Each suspension arm of a tracked carrier swings on one pin that stands out from the hull. Pins wear, and a depot mechanic must change one from outside with hand tools.

Datum: the face of the steel boss on the hull.
- Inward: a 25 H7 bore, 40 mm deep, then an M10 thread from 42 to 62 mm.
- Outward: a 1 mm thrust washer, then the arm's two greased bronze bushes, bore 30 mm, 49 mm long over their flanges. The arm needs 0.2 mm of end play.
- Rubber seal rings round the flanges, 47 mm outside diameter, must be covered at the outer end.
- A wheel passes 58 mm from the datum.

Worst load: 3.6 kN across the pin, acting 118 mm outward, from the track's pull on the first arm. The arm swings up to 45 degrees in mud and water. 800 a year.

The pin is a cantilever, and its weakest place is the 25 mm spigot at the boss face, drilled 11 mm for the screw. There 3.6 kN × 118 mm = 425 N m gives 425,000 / 1,476 = 288 MPa. Ordinary S355 would stand at four fifths of its yield before any knock, so the pin is turned from tempered 42CrMo4. Left sharp, the corner between spigot and shoulder would more than double the stress at this very place, so that a crack could start there, and no grinding wheel could cut it. That corner therefore has a radius of 0.4 mm, which the 0.5 mm chamfer at the mouth of the boss's bore clears. Even then the stress in the corner peaks at about 2.4 × 288 = 690 MPa, and tempered 42CrMo4 from a bar of 50 mm yields at some 650. So the journal's induction hardening also runs on round the radius and 10 mm along the spigot: at 53 HRC, the skin there yields only above 1,200 MPa.

The spigot is 38 mm long, short of the bore's 40, so the shoulder seats first. One M10 screw through the middle draws it onto the boss, and undoing that screw frees the pin. The screw's head sinks 11 mm deep, out of the wheel's way.

The journal is 50.2 mm long: 1 for the washer, 49 for the bushes, 0.2 of play. It is induction hardened against grit, and ground in one setting with the spigot, at 0.04 mm under 30. A 48 mm head, 4 mm thick, keeps the arm on and covers the seals. It ends 54.2 mm out.

CAD program (OpenSCAD, mm):

```openscad
/* Pivot pin. Induction hardened to 53 HRC on the journal, round the corner and 10 mm along the spigot, then ground;
   one screw draws its shoulder onto the boss, so a worn pin is changed. */

$fn = 96;
eps = 0.01;

CLEAR = [[3, 3.4], [4, 4.5], [5, 5.5], [6, 6.6], [8, 9], [10, 11], [12, 13]];  // clearance holes
END_THREAD = 10;
LEAD_IN = 0.5;  // chamfer on turned edges
PIVOT_D = 30;
PIN_SPIGOT_D = 25;
PIN_SPIGOT_L = 38;
PIN_CORNER_R = 0.4;  // between spigot and shoulder; the 0.5 chamfer at the mouth of the boss's bore clears it
PIN_HEAD_T = 4;
PIN_SINK = [17, 11];
ARM_HUB_D = 48;
ARM_HUB_L = 45;
BUSH_FLANGE_T = 2;
THRUST_T = 1;
ARM_PLAY = 0.2;
JOURNAL_L = THRUST_T + BUSH_FLANGE_T + ARM_HUB_L + BUSH_FLANGE_T + ARM_PLAY;

PIN_FITS = [PIN_SPIGOT_D - 0.02, PIVOT_D - 0.04];  // g6 in the boss, f7 in the bushes
PIN_TOP = JOURNAL_L + PIN_HEAD_T;
PIN_SCREW_AT = PIN_TOP - PIN_SINK[1];

module half_section() {
    spigot_r = PIN_FITS[0] / 2;
    journal_r = PIN_FITS[1] / 2;
    head_r = ARM_HUB_D / 2;

    polygon(concat(
        // spigot
        [[0, -PIN_SPIGOT_L],
         [spigot_r - LEAD_IN, -PIN_SPIGOT_L],
         [spigot_r, -PIN_SPIGOT_L + LEAD_IN]],
        // corner between spigot and shoulder
        [for (a = [180 : -7.5 : 90])
            [spigot_r + PIN_CORNER_R * (1 + cos(a)), PIN_CORNER_R * (sin(a) - 1)]],
        // journal
        [[journal_r - LEAD_IN, 0],
         [journal_r, LEAD_IN],
         [journal_r, JOURNAL_L]],
        // head
        [[head_r - LEAD_IN, JOURNAL_L],
         [head_r, JOURNAL_L + LEAD_IN],
         [head_r, PIN_TOP - LEAD_IN],
         [head_r - LEAD_IN, PIN_TOP],
         [0, PIN_TOP]]
    ));
}

module bore() {
    translate([0, 0, -PIN_SPIGOT_L - eps])
        cylinder(d = lookup(END_THREAD, CLEAR), h = PIN_SPIGOT_L + PIN_SCREW_AT + 2 * eps);
    translate([0, 0, PIN_SCREW_AT])
        cylinder(d = PIN_SINK[0], h = PIN_SINK[1] + eps);
}

module pin() {
    difference() {
        rotate_extrude() half_section();
        bore();
    }
}

pin();
```
